A thin-walled aluminium tub, 266 mm outside and 210 mm deep, holds a model telescope's main mirror. It needs a rim to hang from. The tub's top edge must end level with the rim's upper face.

The rim lies on a 346 mm ring, and the telescope's flat bottom frame stands on top of it, so nothing may stand proud. All holes are on a 287 mm circle, with angles from the +X axis:
- eight M6 screws pass at 0, 45, 90 degrees and so on;
- two 6 mm dowels place the rim, at 231 and 321;
- two 8 mm guide pins pass freely, at 51 and 141;
- four M4 screws hold it down to the deck, at 6, 96, 186 and 276.

Tub and mirror weigh under 3 kg. Indoors. One a year.

The load is small, so the screw heads set the thickness. An M4 countersunk head is about 2.5 mm deep, and 4 mm of plate sinks it fully with metal left under it.

The ring is laser-cut in 5052 aluminium, which welds well to the tub. Its 266.4 mm bore gives the tub 0.2 mm a side. Its 336 mm outside stays within the ring below.

Welding moves thin plate, so the holes are drilled in a jig afterwards. The M6 holes are 7 mm and the guide pins' 9 mm, both free. Only the two dowel holes, at 6.3 mm, place the tub. The tightest web, from a guide-pin hole to the bore, is 5.8 mm. The weld is dressed flush on top for the frame.

The model, in build123d:

```python
"""Tub flange."""

import math
from collections import namedtuple
from build123d import *

def sin(a):
    return math.sin(math.radians(a))


def cos(a):
    return math.cos(math.radians(a))


def tan(a):
    return math.tan(math.radians(a))


def polar(r, a, z=0):
    return (r * cos(a), r * sin(a), z)


CLEAR = {3: 3.4, 3.5: 3.9, 4: 4.5, 5: 5.5, 6: 6.6, 8: 9.0, 10: 11.0}  # ISO 273 medium
SINK = 2.24  # ISO 10642 head, times the thread
POINT = 118
RING_GAP = 0.4
LEAD_IN = 0.4
DOWEL_D = 6
FLANGE_D = 336
FLANGE_T = 4
BOLT_R, BOLT_ANGLES, BOLT_HOLE_D = 143.5, [45 * k for k in range(8)], 7  # M6 in ISO 273 coarse holes
BESIDE_BOLT, RING_SCREW_ANGLES, RING_DOWEL_ANGLES, GUIDE_PIN_ANGLES = 6, (0, 90, 180, 270), (225, 315), (45, 135)
GUIDE_PIN_D = 8
PIN_PLAY = 0.3
TUB_D = 266
Drilling = namedtuple("Drilling", "at along d depth tap thread sink ream", defaults=(0, 0, 0, 0))
DOWN = (0, 0, -1)
ON_FLOOR = (Align.CENTER, Align.CENTER, Align.MIN)


def through(at, along, d, wall, sink=0):
    return Drilling(at, along, d, wall + 0.5, sink=sink)


def countersunk(at, along, size, wall):
    return through(at, along, CLEAR[size], wall, sink=SINK * size)


def socket(at, along, d, depth):
    return Drilling(at, along, d, depth, sink=d + 2 * LEAD_IN)


def drill(holes):
    """Drills the holes in the part that is being built."""
    for h in holes:
        mouth = Plane(h.at, z_dir=h.along)
        with Locations(mouth):
            Cylinder((h.ream or h.d) / 2, h.depth, align=ON_FLOOR, mode=Mode.SUBTRACT)
            if h.tap:
                Cylinder(h.tap / 2, h.thread, align=ON_FLOOR, mode=Mode.SUBTRACT)
            if h.sink:
                Cone(h.sink / 2, 0, h.sink / 2, align=ON_FLOOR, mode=Mode.SUBTRACT)
        with Locations(mouth.offset(h.depth)):
            Cone(h.d / 2, 0, h.d / 2 / tan(POINT / 2), align=ON_FLOOR, mode=Mode.SUBTRACT)


BOLT_AT = [polar(BOLT_R, a)[:2] for a in BOLT_ANGLES]
RING_SCREW_AT, RING_DOWEL_AT, GUIDE_PIN_AT = [[polar(BOLT_R, a + BESIDE_BOLT)[:2] for a in angles] for angles in (RING_SCREW_ANGLES, RING_DOWEL_ANGLES, GUIDE_PIN_ANGLES)]


def plain_holes(points, d, t):
    return [through((x, y, t), DOWN, d, t) for x, y in points]


def pin_holes(points, d, t):
    return [socket((x, y, t), DOWN, d + PIN_PLAY, t + 0.5) for x, y in points]


def ring_holes(t):
    """The holes that base ring and tub flange have alike."""
    return plain_holes(BOLT_AT, BOLT_HOLE_D, t) + pin_holes(RING_DOWEL_AT, DOWEL_D, t) + plain_holes(GUIDE_PIN_AT, CLEAR[GUIDE_PIN_D], t)


TUB_FLANGE_HOLES = ring_holes(FLANGE_T) + [countersunk((x, y, FLANGE_T), DOWN, 4, FLANGE_T) for x, y in RING_SCREW_AT]
d = FLANGE_D
wall = (FLANGE_D - TUB_D - RING_GAP) / 2
length = FLANGE_T
holes = TUB_FLANGE_HOLES

with BuildPart() as tube:
    with BuildSketch():
        Circle(d / 2)
        Circle(d / 2 - wall, mode=Mode.SUBTRACT)
    extrude(amount=length)
    drill(holes)

result = tube.part
```
